In a drinks kiosk, a lift lowers a cup to a customer's hatch. This part joins the lift's carriage to the platform's two stems, and must also keep the hatch shut while the platform is up. Measure forward from the carriage face and up from the carriage's centre.

- Carriage: four M4 threads, ±12 mm across and ±17 mm up.
- Stems: M6 threads in their lower ends, which stand 48 mm up, 17 and 54 mm forward.
- Hatch: closed by a plane 139 mm forward, up to 260 mm high; a rubber trim goes on the top edge.
- Guides: grooves 5 mm wide, with their bottoms 147 mm apart. The guides leave 131 mm between them.
- Load: 200 N down, at worst all on the front stem. Stroke 225 mm at 200 mm/s.
- Coffee and milk drip on it. 150 a year.

If the closing plate moves with the platform, it needs no drive and cannot fall out of step. One strip of 3 mm 304 does both jobs: a back leg on the carriage, a level tread under the stems and a front leg as the shutter. Laser cutting and two folds make it, and the steel stands milk and washing.

The shutter is 144 mm wide, which leaves 1.5 mm to each groove's bottom and 1 mm on each face. Near the lower bend it narrows to 127 mm, so the bend passes between the guides. Its steel edge ends 260 mm up.

The tread and back leg are 80 mm wide. With 200 N on the front stem, the back leg takes 200 × 52.5 = 10.5 N m. At the upper carriage screws, where 71 × 3 mm of steel remain, that is about 99 MPa even without the two welded gussets, well below the steel's yield of about 210 MPa. Holes of 4.5 and 6.6 mm clear the screws.

The model, in FreeCAD:

```python
"""Lift bracket. x runs forward and z up, both as in the kiosk, and y runs across from the lift's middle: the carriage's face lies at x = 309, and its centre at y = 0, z = 550."""

import FreeCAD as App
import Part
from FreeCAD import Vector

CLEAR = {3: 3.4, 4: 4.5, 5: 5.5, 6: 6.6}
SKIN_T = 1.5
PLATE = 2
TUBE = 40
ARM_X = 127
ARM_RAIL_X = 120
LIFT_X = 338
BRACKET_Z = 595
BRACKET_T = 3
BRACKET_HALF = 40
STEM_X = (-12, 25)
CHUTE_HALF = 84
SHUTTER_X = 448
SHUTTER_TOP = 813
GUIDE_BACK = 9
GUIDE_GROOVE = (5, 8)
MODULE_T = 30
CARRIAGE_T = 10
CARRIAGE_Z = 550


def grid(xs, ys, about=(0, 0)):
    return [(about[0] + x, about[1] + y) for x in xs for y in ys]


def both(v):
    return -v, v


def block(xs, ys, zs):
    sizes = [abs(b - a) for a, b in (xs, ys, zs)]
    return Part.makeBox(*sizes, Vector(min(xs), min(ys), min(zs)))


def round_bends(sheet, radius, corners):
    """Rounds the edges that run across the sheet through the (x, z) corners."""
    middles = [Vector(x, 0, z) for x, z in corners]
    edges = [e for e in sheet.Edges if any(e.CenterOfMass.distanceToPoint(m) < 0.001 for m in middles)]
    return sheet.makeFillet(radius, edges)


HALF_TUBE = TUBE / 2
X = Vector(1, 0, 0)
Z = Vector(0, 0, 1)
PARTITION_X = ARM_X + ARM_RAIL_X + HALF_TUBE
CHUTE_BACK = PARTITION_X + PLATE
CHUTE_INNER = CHUTE_HALF - SKIN_T
CARRIAGE_X = CHUTE_BACK + MODULE_T + CARRIAGE_T
SHUTTER_HALF = CHUTE_INNER - GUIDE_BACK - 1.5
GUIDE_H = GUIDE_BACK + GUIDE_GROOVE[1]
TRIM_HALF = CHUTE_INNER - GUIDE_H - 2
CARRIAGE_SCREWS = grid(both(12), both(17), (0, CARRIAGE_Z))
STEM_AXES = grid(STEM_X, [0], (LIFT_X, 0))


def make_lift_bracket():
    back, front, wide = CARRIAGE_X + BRACKET_T, SHUTTER_X + BRACKET_T / 2, SHUTTER_X - 24
    bottom, top = CARRIAGE_Z - 25, SHUTTER_TOP - 3
    shelf_top = BRACKET_Z + BRACKET_T

    # its front leg shuts the hatch while the platform is up
    section = [
        (back, bottom), (back, BRACKET_Z), (front, BRACKET_Z), (front, top),
        (front - BRACKET_T, top), (front - BRACKET_T, shelf_top), (CARRIAGE_X, shelf_top), (CARRIAGE_X, bottom),
    ]
    points = [Vector(x, -SHUTTER_HALF, z) for x, z in section]
    profile = Part.Face(Part.makePolygon(points + points[:1]))
    part = profile.extrude(Vector(0, 2 * SHUTTER_HALF, 0))
    part = round_bends(part, BRACKET_T, [(back, BRACKET_Z), (front - BRACKET_T, shelf_top)])
    part = round_bends(part, 2 * BRACKET_T, [(front, BRACKET_Z), (CARRIAGE_X, shelf_top)])

    cuts = []
    for side in both(1):
        # narrow behind the front leg, with rounded inside corners
        slab = block((wide - 400, wide), (side * BRACKET_HALF, side * (BRACKET_HALF + 100)), (bottom - 1, shelf_top + 1))
        upright = [e for e in slab.Edges if e.BoundBox.ZLength > 1]
        cuts.append(slab.makeFillet(6, upright))
        # the bend passes between the guides
        cuts.append(block((wide - 10, front + 1), (side * TRIM_HALF, side * (SHUTTER_HALF + 1)), (BRACKET_Z - 1, BRACKET_Z + 20)))
    for x, y in STEM_AXES:
        cuts.append(Part.makeCylinder(CLEAR[6] / 2, BRACKET_T + 2, Vector(x, y, BRACKET_Z - 1), Z))
    for y, z in CARRIAGE_SCREWS:
        cuts.append(Part.makeCylinder(CLEAR[4] / 2, BRACKET_T + 2, Vector(CARRIAGE_X - 1, y, z), X))
    for tool in cuts:
        part = part.cut(tool)
    return part.removeSplitter()


result = make_lift_bracket()
Part.show(result)
```
